Elbow and wrist of both our robot arms turn on the same hub, so a machine has four and we need 80 a year. The hub runs on two bearings round a fixed post, is turned by a belt pulley and carries the next link.

Heights are from the lower link's underside, on the joint's axis:
- Bearings 6804 (20 x 32 x 7 mm): undersides at 14.5 and 30. A nut on the post, 29 mm across, over the upper one, clamps their inner rings on a spacer of 23.4 mm outside diameter. The spacer is lapped to suit each hub's own bearings and land, and so sets their preload of 200 N.
- Pulley: bore 38 mm, from 15 to 33. Its M4 set screw, for timing, is at 28.5.
- Lower link's cover: opening 55 mm, from 37 to 40.
- Next link: underside at 43, floor 8 mm thick, bore 36 mm, holes for four M4 screws on a 44 mm circle.

When the drive trips, the elbow's belt pulls 175 N at a radius of 22.9 mm. The joint works above and beside open wafers, so nothing may rust or flake.

Two bearing seats, a pulley seat and a spigot must share one axis, so this is a turned part. I choose 303 stainless steel: it needs no coating that would change the seats, and only 3 mm of wall is left between the lower bearing and the pulley. There steel is nearly three times as stiff as aluminium.

A land 8.5 mm long, bored to 29 mm, parts the bearings and gives each outer ring a shoulder of 1.5 mm. The upper seat is open to the top, so bearing and nut go in from there. The seats are a light press, for thin rings.

Outside, the hub is 0.08 mm under the pulley's bore, as a gap for the retaining compound that bonds it. The belt's 175 N x 22.9 mm = 4 N m loads that bond with about 0.1 MPa. A flat takes the set screw.

The 54 mm flange leaves 0.5 mm in the cover's opening. It is 10 mm thick and holds the M4 threads; a spigot 2 mm high centres the next link.

The part in OpenSCAD (millimetres):

```openscad
// Joint hub. Turns on two bearings round a post, with a pulley outside it and the next link on its flange.

$fn = 96;
eps = 0.01;

function circle_of(n, d, start = 0) =
    [for (k = [0 : n - 1]) d / 2 * [cos(start + 360 * k / n), sin(start + 360 * k / n)]];

// a spigot's height, its play in an H7 bore, a press fit, and their chamfers
REGISTER = 2;
PLAY = 0.03;
PRESS = 0.02;
LEAD_IN = 0.5;
ARM_BEARING = [20, 32, 7];
PILOT = 36;
LINK_STEP = 43;
HUB_SCREWS = circle_of(4, 44, 45);
HUB_D = 38;
HUB_FLANGE = 54;
FLAT = 0.5;
HUB_Z = 14.5;
HUB_PLAY = 0.08;
UPPER_BEARING_Z = 30;
PULLEY_Z = 15;
PULLEY_H = 18;
SET_SCREW_Z = 13.5;

seat = ARM_BEARING[1];
width = ARM_BEARING[2];
under = PULLEY_Z + PULLEY_H;
top = LINK_STEP + REGISTER;
r = (HUB_D - HUB_PLAY) / 2;
flange = HUB_FLANGE / 2;
pilot = (PILOT - PLAY) / 2;

module holes(d, z0, z1, at = [[0, 0]]) {
    for (p = at)
        translate([p[0], p[1], z0 - eps])
            cylinder(d = d, h = z1 - z0 + 2 * eps);
}

// An outline of (radius, z), revolved about z.
module turned(outline) {
    rotate_extrude()
        polygon(outline);
}

// A bearing seat with a lead-in at its mouth.
module bored(d, mouth, floor) {
    out = floor < mouth ? 1 : -1;
    turned([
        [0, floor],
        [d / 2, floor],
        [d / 2, mouth - out * LEAD_IN],
        [d / 2 + LEAD_IN + eps, mouth + out * eps],
        [0, mouth + out * eps]
    ]);
}

module set_screw_flat(d, z) {
    translate([d / 2 - FLAT, -d / 2, z - 3.5])
        cube([FLAT + eps, d, 7]);
}

difference() {
    turned([
        [seat / 2 - 1.5, HUB_Z],
        [r - LEAD_IN, HUB_Z],
        [r, HUB_Z + LEAD_IN],
        [r, under],
        [flange, under],
        [flange, LINK_STEP],
        [pilot, LINK_STEP],
        [pilot, top - LEAD_IN],
        [pilot - LEAD_IN, top],
        [seat / 2 - 1.5, top]
    ]);
    bored(seat - PRESS / 2, HUB_Z, HUB_Z + width); // M6, a light press for the thin rings
    bored(seat - PRESS / 2, top, UPPER_BEARING_Z);
    set_screw_flat(HUB_D, PULLEY_Z + SET_SCREW_Z);
    holes(4, under, LINK_STEP, HUB_SCREWS);
}
```
